This is the pivot for the folding arm of a cargo drone. The arm's inner half ends in a fork with two lugs, whose outer faces are 72 mm apart and inner faces 56 mm. The outer half has a knuckle 52.8 mm wide between them, with a loose spacer on either side. Fork and knuckle are aluminium castings, reamed in line to 10 mm.

The arm folds through 140° by hand a few times a day, in rain and grit. Latched and at full thrust, the knuckle pulls across the pivot with up to 4.5 kN. The pivot goes in from one side, must not work its way out, and must not squeeze the lugs together. A workshop should be able to remove it with hex keys. Yearly need: 8,000.

A headed sleeve fits from one side, and a screw in its far end keeps it there. Vibration and folding could loosen that screw, so it goes in with medium-strength thread-locker, which a hex key can still break. The shank is 72.3 mm long under the head, 0.3 mm more than the fork's width. The screw's washer therefore closes on the sleeve's end and leaves the lugs free.

The shank is ground to 9.95 mm for a sliding fit in the 10 mm bores. The far end is tapped M6, 14 mm deep, so the shear plane on that side crosses the thread. There the section is π/4 × (9.95² - 6²) = 49 mm², and half of 4.5 kN gives 46 MPa, which is modest for 304 stainless. That steel also needs no plating that the folding would wear off.

Bending asks far more. At worst the knuckle bears evenly along its width, and the middle of the shank takes 2.25 kN × (4 + 1.6 + 13.2) mm = 42 N m. In the solid 9.95 mm section that is 437 MPa, while annealed 304 yields at about 205 MPa. The sleeve must therefore be made from work-hardened wire and reach a yield of 450 MPa, as A2-70 bolts do.

The head is 16 mm across and 4 mm high, with a 6 mm hex socket to hold it while the screw is turned. Cold heading forms head and shank from wire with little waste; the thread and the ground diameter follow.

CAD program (CadQuery, mm):

```python
"""Pivot sleeve."""

import cadquery as cq

PITCH = {3: 0.5, 4: 0.7, 5: 0.8, 6: 1, 8: 1.25}
TAP_DRILL = {3: 2.5, 4: 3.3, 5: 4.2, 6: 5, 8: 6.8}
PIVOT_D = 10
FORK_OUT = 36


def turned(points, origin=(0, 0, 0)):
    """Revolves a profile of radii and heights about a plane's normal."""
    return cq.Workplane("XZ", origin=origin).polyline(points).close().revolve(360, (0, 0), (0, 1))


def drill(body, holes):
    """Cuts holes as drill, reamer and tap leave them, with the threads at their major diameter."""
    for at, d, depth in holes:
        r, core = d / 2, TAP_DRILL[d] / 2
        end = depth + 3 * PITCH[d]
        body = body.cut(turned([(0, -1), (r, -1), (r, depth), (core, depth), (core, end), (0, end + 0.6 * core)], at))
    return body


SLEEVE_L, SLEEVE_HEAD, SLEEVE_KEY = 2 * FORK_OUT + 0.3, (16, 4), 6
SLEEVE_HOLES = [((0, 0, -SLEEVE_L), 6, 14)]


def make_pivot_sleeve():
    r, (head, high) = PIVOT_D / 2 - 0.025, SLEEVE_HEAD
    sleeve = turned([(0, -SLEEVE_L), (r - 0.3, -SLEEVE_L), (r, 0.5 - SLEEVE_L), (r, 0), (head / 2, 0), (head / 2, high - 0.6), (head / 2 - 0.6, high), (0, high)])
    hex_socket = cq.Workplane("XY", origin=(0, 0, high)).polygon(6, 2 * SLEEVE_KEY / 3**0.5).extrude(-3)
    return drill(sleeve.cut(hex_socket), SLEEVE_HOLES)


result = make_pivot_sleeve()
```
